Each of the 36 slots in a motor's stator needs insulation between its copper and the steel.

- The slot runs through a stack 150 ± 0.25 mm long. Measured from the motor's axis, it is 5.9 mm wide at 56.8 radius and widens evenly to 8.2 at 69.6, where it meets a round floor of 4.1 radius centred at 70. A 2.8 mm mouth opens to the bore.
- Coils of 0.8 mm enamelled wire are laid in through the mouth. They run straight for 4 mm beyond the stack before they bend.
- A separate closing strip covers the mouth afterwards, with legs inside this part.
- 127 V three-phase supply, switched by an amplifier. The winding is cut off at 140 °C.
- Varnish must reach the steel behind it.
- 180,000 a year.

Copper must not touch the slot's walls, nor the sharp edges where it leaves the stack. A film does this in the least room, so I take 0.25 mm polyester. Blanks come off a steel-rule die and are folded hot over a form into a U, which is quick enough for 180,000 a year.

The U follows the slot with 0.02 left for varnish. It stays open towards the bore, from 56.9 radius, so wires can be laid in and the closing strip can lap its sides.

It is 156 long, so 3 mm stands out at each end. That covers the edge and gives a creepage path to the steel, and it ends 1 mm before the coils start to bend.

The weak point is heat. Polyester film ages quickly above about 130 °C, so a heat run must show that normal duty stays below that; the 140 °C cut-off doesn't protect it fully.

The model, in OpenSCAD:

```openscad
// Slot liner.

$fn = 96;

STACK_L = 150;
SLOTS = 36;
TOOTH_W = 4;
FLOOR_AT = 70;
LINER_T = 0.25;
LINER_TOP = 56.9;
LINER_CUFF = 3;
VARNISH = 0.02;
SLOT_PITCH = 360 / SLOTS;
FLOOR_R = FLOOR_AT * sin(SLOT_PITCH / 2) - TOOTH_W / 2;
FLOOR_ANGLE = 90 + SLOT_PITCH / 2;
eps = 0.01;

// Half the slot's width at radius x, between teeth with parallel sides.
function slot_half_width(x, inset = 0) =
    x * tan(SLOT_PITCH / 2) - (TOOTH_W / 2 + inset) / cos(SLOT_PITCH / 2);

// A point of the slot's round floor, which lies at angle 0.
function on_floor(angle, inset) =
    [FLOOR_AT, 0] + (FLOOR_R - inset) * [cos(angle), sin(angle)];

// A pear-shaped slot along x, from radius top to the round floor.
module liner_outline(inset, top = LINER_TOP) {
    steps = ceil($fn * FLOOR_ANGLE / 180);
    w = slot_half_width(top, inset);
    polygon(concat(
        [for (i = [0:steps]) on_floor(FLOOR_ANGLE * (2 * i / steps - 1), inset)],
        [[top, w], [top, -w]]
    ));
}

linear_extrude(height = STACK_L + 2 * LINER_CUFF, center = true)
    difference() {
        liner_outline(VARNISH);
        // open towards the slot's mouth
        liner_outline(VARNISH + LINER_T, LINER_TOP - eps);
    }
```
